Close the open ends of the steel rails on a saw stand, so that sawdust and rain stay out and nobody is cut on a sawn edge.

- The rail is rectangular tube, 30 x 15 mm outside with 2 mm corner radii, wall 1.5 mm, so the bore is 27 x 12 mm.
- A hole for a threaded insert, 11.2 mm across and in the middle of a wide side, begins 6.4 mm from the rail's end. The insert is set before the plug goes in, and bulges inside the bore to about 14 mm across; stay clear of both.
- Goes in by hand or with a light mallet, with no tools or glue, and stays in through knocks and vibration.
- The bore varies by a few tenths and is painted at the mouth.
- Sun, frost and rain.
- Needed: 60,000 a year.

Sixty thousand small pieces that must give a little and then hold: that is an injection moulding, in HDPE, which stays tough in frost.

The cap has the rail's own outline, 30 x 15 mm, is 1.5 mm thick, and is rounded by 1 mm at its outer edge. Behind it a skirt reaches 6 mm into the bore, which stops short of the insert's hole but not of the set insert. The bulge begins about 12 - 7 = 5 mm from the rail's end, so a plain skirt would run onto it and hold the cap about 1 mm off the rail. The skirt's free edge therefore has a notch 12 mm wide and 2 mm deep in the middle of both long sides, which stays about 1 mm clear of the bulge whichever way up the plug goes in. The two ribs on each long side are 16 mm apart, to stand clear of the notch.

The skirt itself is 0.35 mm clear of the bore on each side. The grip comes from eight round-nosed ribs, two on each side, which stand 0.35 mm over the bore and are squeezed. Narrow ribs take up a varying bore with less force than a full-width fit. So short a skirt, 1.3 mm thick, would still be stiff as a closed box, so 2 mm slits in the middle of each side let its four corners spring inward. Skirt and ribs taper, which helps both the mould and the start of the push.

CAD program (FreeCAD, mm):

```python
"""Rail plug."""

import FreeCAD as App
import Part
from FreeCAD import Vector
from math import cos, radians, sin, tan

WALL = 1.5
DRAFT = 1
FIT_DRAFT = 0.6
RAIL_W = 30
RAIL_H = 15
RAIL_CORNER = 2
PLUG_CAP = 1.5
RAIL_PLUG_DEPTH = 6
SKIRT = 1.3
PLUG_RIB = 1
SLIT = 2
NOTCH = (12, 2)  # width and depth, in the free edge of both long sides, for the bulge of the set insert
RIB_SPREAD = 16  # between the two ribs of a long side, which stand clear of the notch
PLUG_GRIP = 0.35  # the ribs stand so far over the bore on each side, and the skirt so far under it


def lean(depth, draft=DRAFT):
    """What a moulded wall leans over this depth."""
    return depth * tan(radians(draft))


RIB_INSET = WALL + PLUG_RIB - PLUG_GRIP


def rounded(inset, z):
    """The tube's outline, drawn in by this inset, at this height."""
    x = RAIL_W / 2 - RAIL_CORNER
    y = RAIL_H / 2 - RAIL_CORNER
    corners = [
        Part.makeCircle(RAIL_CORNER - inset, Vector(cx, cy, z), Vector(0, 0, 1), start, start + 90)
        for cx, cy, start in [(x, y, 0), (-x, y, 90), (-x, -y, 180), (x, -y, 270)]
    ]
    edges = []
    for corner, following in zip(corners, corners[1:] + corners[:1]):
        edges.append(corner)
        edges.append(Part.makeLine(
            corner.valueAt(corner.LastParameter),
            following.valueAt(following.FirstParameter),
        ))
    return Part.Wire(edges)


def rectangle(width, height, z):
    """A centred rectangle at this height."""
    x, y = width / 2, height / 2
    return Part.makePolygon([
        Vector(-x, -y, z),
        Vector(x, -y, z),
        Vector(x, y, z),
        Vector(-x, y, z),
        Vector(-x, -y, z),
    ])


def top_edges(shape):
    """The edges of the highest face."""
    return max(shape.Faces, key=lambda face: face.CenterOfMass.z).Edges


def plug(depth):
    """A cap of the tube's outline, and a thin skirt whose round-nosed ribs are squeezed in the bore."""
    # a rib, with its nose rounded by 0.7
    tip = PLUG_RIB - lean(depth, FIT_DRAFT)
    nose = 0.7 * tan(radians(90 - FIT_DRAFT) / 2)
    middle = radians(90 + FIT_DRAFT) / 2
    nose_start = Vector(tip - nose, 0, -depth)
    nose_middle = Vector(tip - nose + 0.7 * cos(middle), 0, -depth + 0.7 - 0.7 * sin(middle))
    nose_end = Vector(
        tip + nose * sin(radians(FIT_DRAFT)), 0, -depth + nose * cos(radians(FIT_DRAFT))
    )
    profile = Part.Wire([
        Part.makeLine(Vector(0, 0, -depth), nose_start),
        Part.Arc(nose_start, nose_middle, nose_end).toShape(),
        Part.makeLine(nose_end, Vector(PLUG_RIB, 0, 0)),
        Part.makeLine(Vector(PLUG_RIB, 0, 0), Vector(0, 0, 0)),
        Part.makeLine(Vector(0, 0, 0), Vector(0, 0, -depth)),
    ])
    rib = Part.Face(profile).revolve(Vector(0, 0, 0), Vector(0, 0, 1), 360)
    long_side_ribs = [
        rib.translated(Vector(x, y, 0))
        for x in (-RIB_SPREAD / 2, RIB_SPREAD / 2)
        for y in (-RAIL_H / 2 + RIB_INSET, RAIL_H / 2 - RIB_INSET)
    ]
    short_side_ribs = [
        rib.translated(Vector(x, y, 0))
        for x in (-RAIL_W / 2 + RIB_INSET, RAIL_W / 2 - RIB_INSET)
        for y in (-RAIL_H / 6, RAIL_H / 6)
    ]

    inset = WALL + PLUG_GRIP
    skirt = Part.makeLoft([rounded(inset + lean(depth), -depth), rounded(inset, 0)], True, True)

    hollow_w = RAIL_W - 2 * (inset + SKIRT)
    hollow_h = RAIL_H - 2 * (inset + SKIRT)
    hollow = Part.makeLoft(
        [
            rectangle(hollow_w, hollow_h, -depth),
            rectangle(hollow_w - 2 * lean(depth), hollow_h - 2 * lean(depth), 0),
        ],
        True,
        True,
    )
    hollow = hollow.makeFillet(0.5, top_edges(hollow))

    cap = Part.makeBox(RAIL_W, RAIL_H, PLUG_CAP, Vector(-RAIL_W / 2, -RAIL_H / 2, 0))
    upright = [edge for edge in cap.Edges if abs(edge.Curve.Direction.z) > 0.5]
    cap = cap.makeFillet(RAIL_CORNER, upright)
    cap = cap.makeFillet(1, top_edges(cap))

    body = cap.multiFuse([skirt] + long_side_ribs + short_side_ribs).removeSplitter()
    return body.cut(hollow)


def slit(length, width=SLIT, depth=RAIL_PLUG_DEPTH):
    """A drafted slit or notch from the skirt's free edge, along Y."""
    top = width / 2 - lean(depth)
    profile = Part.makePolygon([
        Vector(-width / 2, -length / 2, -RAIL_PLUG_DEPTH),
        Vector(width / 2, -length / 2, -RAIL_PLUG_DEPTH),
        Vector(top, -length / 2, depth - RAIL_PLUG_DEPTH),
        Vector(-top, -length / 2, depth - RAIL_PLUG_DEPTH),
        Vector(-width / 2, -length / 2, -RAIL_PLUG_DEPTH),
    ])
    return Part.Face(profile).extrude(Vector(0, length, 0))


# slits let so small a skirt spring inward, and the notch clears the set insert
result = (
    plug(RAIL_PLUG_DEPTH)
    .cut(slit(RAIL_W).rotated(Vector(0, 0, 0), Vector(0, 0, 1), 90))
    .cut(slit(RAIL_H))
    .cut(slit(RAIL_H, *NOTCH))
    .removeSplitter()
)
Part.show(result)
```
